Gas released when a cryopump warms up leaves the vessel through this pipe and reaches a relief valve whose narrowest passage is 42 mm². It passes through a 19.35 mm hole in the 16 mm thick end plate, which is the vessel's floor in service and gathers grit, and ends in a 19.35 mm socket, 4 mm deep, whose axis runs parallel to the plate, 46 mm outside its outer face, with the pipe's end 68 mm from the axis of the hole. Inside, a cold shield begins 186 mm from the plate; plate and socket are 304, the vessel is pumped to 1e-8 mbar, and 500 pipes are needed a year.

Grit must not wash into the relief valve, so the pipe's mouth stands 60 mm clear of the floor it lies on. That still leaves 126 mm to the cold shield.

One piece of annealed 304 tube, bent over a mandrel, makes the whole path, with welds only at the plate and the socket. It is 19.05 mm outside to fit both holes, with a 1.6 mm wall. The 15.85 mm bore gives 197 mm², more than four times the valve's 42 mm², so the pipe doesn't throttle the flow.

The bend has a radius of 38 mm, twice the diameter, which keeps the tube round. Its outer wall thins to about 1.6 × 38 / 47.5 = 1.3 mm. With the socket's axis 46 mm out, this radius leaves 8 mm of straight tube outside the plate for the weld. After the bend, 30 mm of straight tube reaches the socket.

The model, in CadQuery:

```python
"""Relief elbow.

The origin is the centre of the pipe's mouth, inside the vessel. Z points out
through the end plate, which is downward in service; the plate lies from z = 60 to 76.
VESSEL_H, END_Z and RELIEF_Z are distances from the vessel's inlet face.
"""

import cadquery as cq

VESSEL_H = 420
END_T = 16
END_Z = VESSEL_H - END_T
PIPE_D = 19.05
TUBE_WALL = 1.6
BEND_R = 38
RELIEF_Z = 466
RELIEF_RUN = 30
RELIEF_INSIDE = 60
RELIEF_RISE = RELIEF_Z - END_Z - BEND_R + RELIEF_INSIDE
d = PIPE_D
rise = RELIEF_RISE
run = RELIEF_RUN

path = (
    cq.Workplane("XZ")
    .moveTo(0, 0)
    .lineTo(0, rise)
    .tangentArcPoint((BEND_R, BEND_R), relative=True)
    .lineTo(run + BEND_R, rise + BEND_R)
)

tube = (
    cq.Workplane("XY")
    .circle(d / 2)
    .circle(d / 2 - TUBE_WALL)
    .sweep(path)
)

result = tube
```
